On the encoder cover of a servo motor, a 6 mm signal cable leaves through a 9.5 x 4 mm slot, widened to 6.5 mm at its middle, that must be sealed against water jets, and the cable must resist a 30 N pull. An oval rubber grommet, 12 x 9 mm at its foot, 11 x 8 mm at its top and 5.7 mm high when free, with a 5.6 mm bore, sits round the cable and should be held at 5 mm. The piece that holds it stands on a flat seat of 23.4 x 12.4 mm with 3.5 mm corners; with the cable's axis as centre, M2.5 threads lie 8.5 mm to either side along the seat's length, up to 25 mm of height is free, and 30,000 a year are needed.

Seal and strain relief both come from squeezing the grommet, so the clamp is a stiff cap with a closed pocket. Glass-filled PBT is moulded in one pull, parted at the foot.

The pocket is 5 mm deep and 0.3 mm larger all round than the grommet, at foot and roof alike. The grommet has 329 mm³ of rubber, which hardly compresses. With only 0.1 mm of play the closed pocket would leave 287 mm³ round the cable. As the screws close the last 0.7 mm, the other 42 mm³ would be forced into the slot and under the cap's rim, which might then not reach its seat. With 0.3 mm the pocket leaves 321 mm³, and the 8 mm³ still left over makes the rubber press on cable and seat; it bulges about 0.5 mm into the slot, which has 15 mm² open beside the cable. The 30 N grip relies on friction and needs a pull test.

The block is 23 x 12 mm, to fill the seat, and 9 mm high. About 1.2 mm of wall remains along the pocket's sides, but only 0.75 mm toward the screw holes at the foot, which thickens to 1.2 mm at the pocket's roof. Above it a hole of 6.3 to 6.5 mm guides the cable.

Screw heads sit on floors 6 mm above the seat, in pockets open toward the block's ends. This leaves 1 mm of plastic between these pockets and the ends of the grommet's roof; floors at 5.5 mm would leave only 0.5 mm, too little for glass-filled PBT. Four blind holes from below, about 2 mm wide, thin the corners so that they cool evenly. The sides lean by 1° for release, and the top edge is rounded by 1.2 mm where hands touch it.

CAD program (OpenSCAD, mm):

```openscad
// Cable clamp.

$fn = 96;

CLEAR = 2.9;  // clearance holes
CLAMP_W = 23;
CLAMP_L = 12;
CLAMP_H = 9;
CLAMP_R = 3.5;
CLAMP_SCREW_X = 8.5;
CLAMP_SCREW_H = 6;  // leaves 1 mm over the ends of the grommet's pocket
HEAD_ROOM = 5.4;
GROMMET_D = 9;
GROMMET_TIP = 8;
GROMMET_H = 5;
GROMMET_LONG = 3;  // it is so much longer than wide, to cover the slot
SIGNAL_D = 6;
CLAMP_CORES = [for (x = [-1, 1], y = [-1, 1]) [x * 7.6, y * 3.7]];
CLAMP_FILLET = 1.2;
DRAFT = 1;  // degrees
eps = 0.01;

module tapered_slot(long, h, d1, d2) {
    hull()
        for (x = [-1, 1] * long / 2)
            translate([x, 0, 0])
                cylinder(h = h, d1 = d1, d2 = d2);
}

module grommet_body(height, more = 0) {
    tapered_slot(GROMMET_LONG, height, GROMMET_D + 2 * more, GROMMET_TIP + 2 * more);
}

// one corner of the clamp: a drafted post with a rounded top edge
module corner_post() {
    z = CLAMP_H - CLAMP_FILLET;
    r = CLAMP_R - (CLAMP_FILLET + z * sin(DRAFT)) / cos(DRAFT);
    steps = 24;
    rotate_extrude()
        polygon(concat(
            [[0, 0], [CLAMP_R, 0]],
            [for (i = [0 : steps])
                let (a = DRAFT + (90 - DRAFT) * i / steps)
                [r + CLAMP_FILLET * cos(a), z + CLAMP_FILLET * sin(a)]],
            [[0, CLAMP_H]]
        ));
}

module clamp_body() {
    hull()
        for (x = [-1, 1], y = [-1, 1])
            translate([x * (CLAMP_W / 2 - CLAMP_R), y * (CLAMP_L / 2 - CLAMP_R), 0])
                corner_post();
}

difference() {
    clamp_body();

    // room for the rubber as it is squeezed
    translate([0, 0, -eps])
        grommet_body(GROMMET_H + eps, 0.3);
    translate([0, 0, GROMMET_H - eps])
        cylinder(h = CLAMP_H - GROMMET_H + 2 * eps, r1 = SIGNAL_D / 2 + 0.15, r2 = SIGNAL_D / 2 + 0.25);

    // pockets for the screws' heads, open at the ends
    for (x = [-1, 1])
        translate([x * (CLAMP_SCREW_X + 3), 0, CLAMP_SCREW_H])
            tapered_slot(6, CLAMP_H, HEAD_ROOM, HEAD_ROOM + 2 * CLAMP_H * tan(DRAFT));
    for (x = [-1, 1])
        translate([x * CLAMP_SCREW_X, 0, -eps])
            cylinder(h = CLAMP_SCREW_H + 2 * eps, r1 = CLEAR / 2, r2 = CLEAR / 2 + 0.05);

    for (p = CLAMP_CORES)
        translate([p[0], p[1], -eps])
            cylinder(h = CLAMP_SCREW_H - 1.4 + eps, r1 = 1.1, r2 = 1);
}
```
